On each side of a car radio, an arm tilts the motorised front panel. Datum: its pivot, panel open, forwards being towards the driver. The pivot is a 5.2 mm journal, 1.72 mm long between shoulders. A 3 mm stud 32.1 mm forward and 3.3 up guides the panel, and a 3 mm follower stud sits 9.2 back and 9.2 up. To shut, the arm swings 48 degrees, its tip rising. From 9.6 to 11.6 mm forward it passes a slot in the frame, open from 0.4 mm below the pivot to 29.9 above. A screw with a 4.8 mm head must go in through the arm, 25.2 forward and 8.1 up. Shut, the arm lands on a rubber stop 13.9 behind the pivot, with its top 4.0 below. A key press puts 50 N on the tip stud, 7 mm beside the arm's mid-plane. We need 200,000 a year, for both sides.

A straight bar fails at the frame: its centre line passes only 1.5 mm above the slot's sill. The arm therefore arches up through the slot and comes down to the stud. Notches in its back clear the slot's top as it shuts.

The load sits 7 mm beside the plate and twists it. Beside the screw hole only two 2 mm strips are left: 50 x 7 / (0.22 x 4 x 1.52²) is about 170 MPa of shear. S355 sheet of 1.52 mm takes that and leaves 0.2 mm of end play.

The arm is a plain blank, tumbled and zinc-plated, and being flat it serves left and right. The pivot hole is 5.3 mm for free running, the stud holes are 3 mm, and a 5.1 mm hole lets the screw in. The rear lower edge is angled so that it lies within about 6 degrees of flat on the rubber stop when shut, pressing some 0.6 mm into it.

The model, in CadQuery:

```python
"""Stud arm. The notches in its back clear the top of its slot.

Drawn with the panel open: x runs backwards from the frame's front and y up from the case's underside, so the pivot is at (15.6, 7.4).
"""

from math import cos, radians, sin, tan
import cadquery as cq

Z = cq.Vector(0, 0, 1)


def polar(r, angle):
    return cq.Vector(r * cos(radians(angle)), r * sin(radians(angle)))


def turn(p, angle):
    """The point p turned about the origin."""
    return p * cos(radians(angle)) + Z.cross(p) * sin(radians(angle))


def pole(start, end, angle):
    """The pivot about which start comes to end by turning through angle."""
    return (start + end) * 0.5 + Z.cross(end - start) * (1 / (2 * tan(radians(angle / 2))))


HEIGHT = 50
T_ARM = 1.52
OPEN_AT, OPEN_TILT, SHUT_AT = cq.Vector(-25.7, 9.8), 35, cq.Vector(1, HEIGHT / 2)
EYE, STUD_OPEN, STUD_SHUT = cq.Vector(16.5, -4.5), cq.Vector(8, -4.5), cq.Vector(-8.5, -4.5)  # on the panel: up its key face from the middle, and out of it
ARM_PLAY = 0.1
A_SWING = -48
A_TIP, B_TIP = (OPEN_AT + turn(p, OPEN_TILT) for p in (STUD_OPEN, EYE))
A_PIVOT = pole(A_TIP, SHUT_AT + turn(STUD_SHUT, -90), A_SWING)
A_CRANK = (13, 45)
A_PIN = A_PIVOT + polar(*A_CRANK)
STUD_D = 3
JOURNAL_D = 5.2


def outline(*corners):
    """A closed outline; a corner is (u, v, radius)."""
    points = [cq.Vector(u, v) for u, v, _ in corners]
    arcs = []
    for i, (_, _, r) in enumerate(corners):
        p = points[i]
        back = (points[i - 1] - p).normalized()
        ahead = (points[(i + 1) % len(points)] - p).normalized()
        half = back.getAngle(ahead) / 2
        reach = r / tan(half)
        middle = p + (back + ahead).normalized() * (r / sin(half) - r)
        arcs.append((p + back * reach, middle, p + ahead * reach))

    start, middle, end = arcs[0]
    line = cq.Workplane("XY").moveTo(start.x, start.y).threePointArc(middle, end)
    for start, middle, end in arcs[1:]:
        line = line.lineTo(start.x, start.y).threePointArc(middle, end)
    return line.close()


def discs(d, points):
    return cq.Workplane("XY").pushPoints([(p.x, p.y) for p in points]).circle(d / 2).extrude(T_ARM)


arm = (
    outline((11.1, 2.8, 3), (19.5, 2.8, 3), (30, 17, 3), (9, 37, 2), (3.5, 35.3, 2), (-4, 30.6, 0.7), (-4, 28.6, 0.7), (-11, 23.8, 1), (-11, 20.5, 0.7), (-14.5, 17.5, 2),
            *[(*(A_TIP + polar(4.4, OPEN_TILT + a)).toTuple()[:2], 2.9) for a in (135, 225)], (-7.5, 11.5, 4), (4.5, 22.5, 2), (9.5, 22.5, 2))
    .extrude(T_ARM)
    .cut(discs(JOURNAL_D + ARM_PLAY, [A_PIVOT]))
    .cut(discs(STUD_D, [A_TIP, A_PIN]))
    .cut(discs(5.1, [B_TIP]))  # lets the pivot screw in
)

result = arm
```
